A motor shaft runs in two ball bearings, and the distance between its shoulders and theirs varies a little from unit to unit. We need a part that takes up this difference, so that every shaft ends up with the same small end play.

It sits on an 8.005 mm ground journal. On one side is the inner ring of a ball bearing, 11.3 mm outside, whose face we call zero; the seal beyond that ring must stay free. On the other side, nominally at 4.65 mm, is a hardened washer of 18 mm. The rotor's hub clamps the whole row when it is pressed on, and all of it turns together. It works in grease. Each of the 1,200 units a year takes one.

Length is the only size here that matters to the unit, and it differs each time. The spacer is therefore turned in a set of lengths round 4.65 mm, and the fitter picks the one that gives the right end play. That avoids grinding a part to size at the bench.

The 8.05 mm bore slides over the journal with 0.045 mm of play, so it goes on by hand. The bearing's inner ring is pressed on after it, so the fitter measures the parts and picks the length before that; a later swap means drawing the bearing off. The 11 mm outside stays within the bearing's inner ring and leaves a wall of almost 1.5 mm to take the clamping force. Edges are broken by 0.2 mm so that no burr holds the faces apart. Stainless 303 turns cleanly to length and needs no coating, which would alter it.

The part in CadQuery (millimetres):

```python
"""Shaft spacer."""

import cadquery as cq

END_PLAY = 0.05
TAIL_BEARING = (8, 19, 6)
CAGE = (14, 20, 5)  # bore, outside and width of the caged rollers; two sets sit on the shaft beyond the washer
SHIM_T = 0.5
FLANGE_BACK = 29.3
FRONT_CAGE_Z = FLANGE_BACK - END_PLAY - CAGE[2]
REAR_CAGE_Z = FRONT_CAGE_Z - END_PLAY - CAGE[2]
CAM_Z = REAR_CAGE_Z - END_PLAY
TAIL_Z = 8
TAIL_TOP = TAIL_Z + TAIL_BEARING[2]
SHAFT_SPACER_D, SHAFT_SPACER_BORE, SHAFT_SPACER_L = 11, 8.05, CAM_Z - SHIM_T - TAIL_TOP  # its length is picked to set the shaft's end play

spacer = (
    cq.Workplane("XY")
    .circle(SHAFT_SPACER_D / 2)
    .circle(SHAFT_SPACER_BORE / 2)
    .extrude(SHAFT_SPACER_L)
    .edges("%CIRCLE")
    .chamfer(0.2)
)

result = spacer
```
